- Keeps a small child's finger, 5.6 mm across and pushed with 10 N, off a propeller in a water outlet.
- Datum: outlet axis, z = 0 at the outlet's face, outward positive.
- Sits in a duct of radius 27.3.
- The duct has six notches, 60° apart, 2.2 mm wide, out to radius 29.7, with floors at z = −10.4.
- An outlet ring, 28.6 in bore radius, closes the notches at z = −3.6. Hinged leaves lie in front of that level when shut; as they open, their heels swing back to z = −6.0, inside radius 27.
- The spinning shaft ends at z = −12.8.
- Passes 5.7 m³/h with as little blockage as possible.
- Must come out for service of the propeller.
- Chlorinated water, sun. 100,000 a year.

The 5.6 mm finger sets the pitch. Three rings at radii 8.5, 15 and 21.5 mm, each 1.5 mm wide, leave gaps of 5.2 mm at most, also against the duct's wall. Six arms, 2 mm wide, tie them together. About 70 % of the bore stays open.

I make the bars 4 mm deep along the flow, where depth adds stiffness without blocking water. If one bar across the 56 mm span takes all 10 N, it sees 140 N mm on a 2 × 4 mm section, or 26 MPa. ASA carries that, and the six arms share it in practice.

The back lies 2.4 mm in front of the shaft's end. The bars' front, at z = −6.4, clears the leaves' heels by 0.4 mm, so the bars can't grow forward. The arms' ends stand up to z = −3.7, so the outlet ring traps them with 0.1 mm of play and no screw is needed. All faces draw along the axis, so a plain two-part mould is enough.

The model, in build123d:

```python
"""Finger guard. Gaps of 5.2 at most keep a small child's finger off the propeller. Its arms stand in notches of the duct, under the outlet ring."""

import math
from build123d import *

DRAFT = 0.7  # degrees, on moulded walls, ribs and bosses
OUTLET_T = 3.6
DUCT_R = 27
DUCT_CATCH = -12.4
GRILLE_ARMS, GRILLE_W, GRILLE_BACK, GRILLE_FRONT = 6, 2, DUCT_CATCH + 2, -6.4
GRILLE_RINGS = (8.5, 15, 21.5)
RING_W = 1.5


def tan(degrees):
    return math.tan(math.radians(degrees))


class Turned(BasePartObject):
    """A profile of (radius, z) revolved about Z."""

    def __init__(self, *profile, mode=Mode.ADD):
        super().__init__(Solid.revolve(Face(Wire.make_polygon([(r, 0, z) for r, z in profile])), 360, Axis.Z), mode=mode)


class Rib(BasePartObject):
    """A rib, block or slot: length by width at its root, and smaller by the draft at its tip."""

    def __init__(self, length, width, root, tip, draft=DRAFT, mode=Mode.ADD):
        way, less = math.copysign(1, tip - root), abs(tip - root) * tan(draft)
        base = Plane((-length / 2, way * width / 2, root), (1, 0, 0), (0, -way, 0))
        super().__init__(Solid.make_wedge(length, abs(tip - root), width, less, less, length - less, width - less, base), mode=mode)


reach = DUCT_R + 2.2
with BuildPart() as guard:
    for r in GRILLE_RINGS:
        Turned((r - RING_W / 2, GRILLE_BACK), (r + RING_W / 2, GRILLE_BACK), (r + RING_W / 2 - 0.1, GRILLE_FRONT), (r - RING_W / 2 + 0.1, GRILLE_FRONT))
    with PolarLocations(0, GRILLE_ARMS // 2, 0, 180):
        Rib(2 * reach, GRILLE_W, GRILLE_BACK, GRILLE_FRONT)
    with PolarLocations(reach - 1, GRILLE_ARMS):
        Rib(2, GRILLE_W, GRILLE_BACK, -OUTLET_T - 0.1)

result = guard.part
```
